Carries the sleeve of an 18 cm paint roller and joins it to the handle. Datum: the sleeve's middle, on its axis.

- Sleeve: 68 mm across, with end faces 91.5 mm either side of the middle. Its bearings take an 8 mm round axle from one end only, from 71 mm before the middle to a stop 72.3 mm past it.
- The entry face has a central recess, 19 mm wide and 10 mm deep. Beyond it the axle's tip can meet an 11 mm mouth 2.6 mm off centre.
- Plastic handle: on a line square to the axle through the middle. It holds the part from 146 to 187 mm behind the axle, in a round room of 18 mm.
- Outside the sleeve, stay 5 mm clear of it and within 120 mm of the middle sideways.
- Loads: 50 N square to the frame's plane, anywhere along the sleeve; 300 N pull on the handle, with the part held just ahead of it; 4.5 Nm twist in the handle.
- Wet paint, rinsing, damp storage.
- 300,000 a year.

The sleeve takes the axle from one end only, so a single 8 mm wire runs round that end: stem, cross leg, side leg, axle. A load of 50 N at the sleeve's far end stands 205 mm from the outer corner. Taken wholly as bending, 10.25 Nm on 50.3 mm³ is 204 MPa, and S355 steel yields at 355.

The wire is bent three times in one plane, always at 14 mm radius, so one bending tool does it. The side leg passes 9.5 mm outside the sleeve's face.

A round end would turn in the handle. It is stamped into upright fins, 24 mm long, 15.7 mm across and 3.2 mm thick. That is the section of the round wire, so the metal only moves sideways. The fins run out to the round over 9.6 mm, and the handle can be moulded over them.

The tip ends 0.3 mm short of the stop. Its 1.5 mm chamfer brings an off-centre tip inside the 11 mm mouth. Zinc plating comes last and covers the cut end.

CAD program (CadQuery, mm):

```python
"""Frame rod."""

import cadquery as cq

ROD_D = 8  # the standard axle of 8 mm push-on sleeves
BEND_R = 14
STEM_X = -95  # corner of stem and cross leg
SIDE_X, SIDE_Y = -63, -105  # corner of cross leg and side leg
TIP_Y, TIP_CHAMFER = 72, 1.5  # the tip lies in the sleeve's far bearing
FIN_L, FIN_W, FIN_T, FIN_RUN, FIN_EDGE = 24, 15.7, 3.2, 9.6, 0.1  # the end is stamped into two upright fins, which lock it in the handle
REAR_X = -281
SEAT_X = 94
ROD_PATH = [(REAR_X + SEAT_X, 0), (STEM_X, 0), (SIDE_X, SIDE_Y), (0, SIDE_Y), (0, TIP_Y)]


def make_rod():
    fin_x = ROD_PATH[0][0] + FIN_L
    fins = cq.Sketch().rect(FIN_T, FIN_W).vertices().fillet(FIN_EDGE)
    # the run-out ends in the die's faint mark
    run_out = cq.Sketch().rect(ROD_D + FIN_EDGE, ROD_D + FIN_EDGE).vertices().fillet(ROD_D / 2)
    fin_plane = cq.Workplane("YZ", origin=(fin_x, 0, 0))
    rod = fin_plane.placeSketch(fins, run_out.moved(cq.Location((0, 0, FIN_RUN)))).loft()
    rod = rod.union(fin_plane.placeSketch(fins).extrude(-FIN_L))

    points = [(fin_x + FIN_RUN, 0), *ROD_PATH[1:]]
    path = cq.Wire.makePolygon([cq.Vector(x, y, 0) for x, y in points]).fillet(BEND_R)
    bar = cq.Workplane("YZ", origin=(fin_x + FIN_RUN, 0, 0)).circle(ROD_D / 2).sweep(path)
    return rod.union(bar).faces(">Y").edges().chamfer(TIP_CHAMFER)


result = make_rod()
```
